The tank of a spraying drone drains through a neck in its floor. A round plate with two hose fittings closes that neck, and your part holds the plate on. It must turn without turning the plate, and come off by hand so that crews can clean the strainer.

Distances are from the tank's outer face, along the neck's axis:

- Neck: outside thread 62 × 2 mm, from 7 to 15.
- Plate: a flange 59 mm across, whose outer face is at 21.4 when its O-ring is squeezed. Inside that, a boss 48 mm across stands out to 23.
- The hoses leave sideways, from 27.5 outward. They are unplugged before the plate comes off.

The O-ring pushes back with roughly 300 N; the liquid adds about 20 N. Expect pesticide, wet gloves and grit. 400 a year.

A union nut does this: a threaded ring with an inward lip. PP resists the chemicals, and moulding gives the grips for nothing.

The lip is 3 mm thick, with a 48.6 mm hole. It clears the plate's boss by 0.3 mm all round and overlaps the flange by 5.2, so it presses the plate home yet slides round on it. Its outer face is at 24.4, which leaves 3 mm to the hoses.

The ring is 68 mm outside and 18 high. It is moulded undersize inside and the thread is cut afterwards, so the mould needs no unscrewing core. Eight millimetres of the neck's thread engage, or four turns, and 3 mm of wall remain outside the thread.

Eight round ribs stand about 1.3 mm out of the rim for gloved fingers. They taper, so that they draw from the mould.

CAD program (CadQuery, mm):

```python
"""Sump cap. ."""

import cadquery as cq

SUMP_PITCH = 2
CAP_WALL = 3
SUMP_D = 48
SUMP_NECK = (62, 15)
SUMP_CAP = (68, 18)
SUMP_RING, SUMP_PLATE = (52, 3), (59, 4)  # the O-ring; the flange of the plate that squeezes it

THREAD_STOCK = (0.7, 0.8)
SUMP_FACE = SUMP_NECK[1] + 0.8 * SUMP_RING[1]  # the plate lands on the strainer's rim when the O-ring is squeezed by a fifth
SUMP_SEAT = SUMP_FACE + SUMP_PLATE[1]
SUMP_FLOOR = SUMP_SEAT + CAP_WALL


def sump_cap_blank():
    """The cap as it is moulded."""
    r, low, hole = SUMP_CAP[0] / 2, SUMP_FLOOR - SUMP_CAP[1], SUMP_D / 2 + 0.3
    cap = (
        cq.Workplane("XZ")
        .polyline([
            (hole, SUMP_FLOOR),
            (r - 0.3, SUMP_FLOOR),
            (r, low),
            *[(SUMP_NECK[0] / 2 - stock * SUMP_PITCH, z) for stock, z in zip(THREAD_STOCK, (low, SUMP_SEAT))],
            (hole, SUMP_SEAT),
        ])
        .close()
        .revolve(360, (0, 0), (0, 1))
        .faces(">Z")
        .edges(cq.selectors.RadiusNthSelector(-1))
        .fillet(2)
    )
    post = cq.Solid.makeCone(3.2 / 2, 2.6 / 2, SUMP_CAP[1] - 3)
    posts = (
        cq.Workplane("XY", origin=(0, 0, low))
        .polarArray(r - 0.3, 22.5, 360, 8)
        .eachpoint(lambda loc: post.moved(loc), True)
    )
    return cap.union(posts)


result = sump_cap_blank().cut(cq.Workplane("XY").circle(SUMP_NECK[0] / 2).extrude(SUMP_SEAT))
```
